- The bone of a robot's upper arm, between the drive that twists the arm and the elbow drive.
- Datum: the elbow axis (x, outward) where it meets the arm's upright axis (z); −y is forward on the left arm, and backward on the right one, where all is turned round.
- Twist drive, above: end face at z = 112.8, 62 mm across, with six M3 holes on a 56 mm circle, two of them on the x axis, threaded from 6.7 mm up. A 49 mm boss stands 8.3 mm down from that face.
- A cable plug comes down from it and needs a 14 mm hole, 20.5 mm off the axis, at x = −17.8, y = 10.3.
- Elbow drive: 76 mm flange with its rear face at x = −0.5, 62 mm body running inward. Six M3 screws on a 69 mm circle, two of them level with the elbow axis, enter 7.5 mm.
- The bent forearm needs room in front: between z = 44 and 56 the cover's inner face is only 11.5 mm ahead of the arm's axis.
- Loads: 37 N m from either drive; up to 57 N m of sideways bending.
- 200 a year, for right and left arms, indoors.

Above the elbow the cover leaves 11.5 mm in front of the axis. One part is to serve both arms, turned round, so the neck is 21 mm wide, 10.5 mm each way, and 10 mm thick.

So small a section decides the material. Sideways bending of 57 N m gives 57,000 / 350 = 163 MPa, and the elbow's 37 N m about its own axis gives 50 MPa. At the neck's corners the two add up to 213 MPa. The twist drive's 37 N m twists the neck, which gives 37,000 / (0.249 × 21 × 10²) = 71 MPa of shear; with the sideways bending that comes to √(163² + 3 × 71²) = 204 MPa. 7075-T6 yields at about 500 MPa, so it carries all three with a good margin.

At the top, a round foot 62 mm across and 15.8 mm thick bolts to the twist drive with six M3 screws. Its pocket takes in the drive's boss, which saves 8 mm of arm length. The 14 mm hole lets the cable plug through.

At the bottom, the web widens into a ring of 76 mm outside, bored 62 mm for the elbow drive's body. The drive's screws enter 7.5 mm of its 10 mm thickness.

Web and ring are milled from both sides as a flat profile, and the foot is then finished with the piece standing up.

The part in OpenSCAD (millimetres):

```openscad
/*
Upper arm link. From the twist module's cap to a ring for the elbow module's flange.
The origin is the shoulder's centre, 236 mm above the elbow axis: add 236 to a z here to get the brief's.
*/

$fn = 96;
eps = 0.01;

LOOSE_HOLE = 3.4;  // clearance of an M3 screw
LEAD_IN = 0.4;  // chamfer on seats and spigots
UPPER_ARM = 236;

// The joint module. Its output face is z = 0, and the module lies below it; stations are depths.
flange = [76, 9, 26.5];  // outside, from, to
mount = [69, 6, 3];  // bolt circle, count, thread
body = 62;
back = [56, 6];  // rear bolt circle, count
bell = 49;
module_seat = 64.2;  // where a link bolts on from behind
module_length = 72.5;

TWIST_Z = -59;
TWIST_TURN = 150;
ELBOW_X = 26;  // the elbow's output face
LINK_T = 10;
LINK_NECK = 10.5;
LINK_FOOT = 15.8;
LINK_WAY = [20.5, 14];  // the hole that the twist's plug passes: radius, size

x1 = ELBOW_X - flange[2];
radius = flange[0] / 2;
top = TWIST_Z - module_seat;
foot = top - LINK_FOOT;

function unit(v) = v / norm(v);

// The arc that rounds corner p between its neighbours a and b.
function rounded(a, p, b, r) =
    let (
        u = unit(a - p),
        v = unit(b - p),
        half = acos(u * v) / 2,
        centre = p + unit(u + v) * r / sin(half),
        from = p + u * r / tan(half) - centre,
        to = p + v * r / tan(half) - centre,
        start = atan2(from[1], from[0]),
        sweep = sign(cross(from, to)) * (180 - 2 * half),
        steps = ceil($fn * abs(sweep) / 360)
    )
    [for (k = [0 : steps]) centre + r * [cos(start + sweep * k / steps), sin(start + sweep * k / steps)]];

function xy(p) = [p[0], p[1]];

// An outline through corners [a, b, radius].
function outline(points) =
    let (n = len(points))
    [for (k = [0 : n - 1])
        each points[k][2] > 0
            ? rounded(xy(points[(k + n - 1) % n]), xy(points[k]), xy(points[(k + 1) % n]), points[k][2])
            : [xy(points[k])]];

// Corners of a symmetric outline from those of its right half.
function both(half) =
    concat(half, [for (k = [len(half) - 1 : -1 : 0]) [-half[k][0], half[k][1], half[k][2]]]);

// Places on a bolt circle.
module ring(pcd, count, start = 0) {
    for (k = [0 : count - 1])
        rotate([0, 0, start + 360 * k / count])
            translate([pcd / 2, 0, 0])
                children();
}

// A round seat with its lead-in, sunk below z = 0.
module seat(d, depth, edge = LEAD_IN) {
    rotate_extrude()
        polygon([
            [0, eps], [d / 2 + edge, eps], [d / 2 + edge, 0],
            [d / 2, -edge], [d / 2, -depth], [0, -depth]
        ]);
}

module side() {
    // fillets of 8 where the neck meets the ring
    offset(r = -8) offset(delta = 8) {
        translate([0, -UPPER_ARM]) circle(radius);
        polygon(outline(both([
            [LINK_NECK, -UPPER_ARM, 0],
            [LINK_NECK, foot - 30, 20],
            [20, foot - 14, 8],
            [20, foot, 8.5],
            [29, foot, 0],
            [29, foot + 1, 0]
        ])));
    }
}

module link() {
    difference() {
        union() {
            translate([0, 0, foot]) cylinder(d = body, h = LINK_FOOT);
            translate([x1 - LINK_T, 0, 0])
                rotate([90, 0, 90])
                    linear_extrude(LINK_T) side();
        }

        translate([0, 0, top]) seat(bell, module_length - module_seat + 0.5);

        // screws and plug of the twist module
        translate([0, 0, foot - eps]) rotate([0, 0, TWIST_TURN]) {
            ring(back[0], back[1], 30)
                cylinder(d = LOOSE_HOLE, h = LINK_FOOT + 2 * eps);
            translate([LINK_WAY[0], 0, 0])
                cylinder(d = LINK_WAY[1], h = LINK_FOOT + 2 * eps);
        }

        // seat and threads for the elbow module
        translate([x1, 0, -UPPER_ARM]) rotate([0, 90, 0]) {
            seat(body, LINK_T + eps);
            ring(mount[0], mount[1], 180 / mount[1])
                translate([0, 0, -LINK_T - eps])
                    cylinder(d = mount[2], h = LINK_T + 2 * eps);
        }
    }
}

link();
```
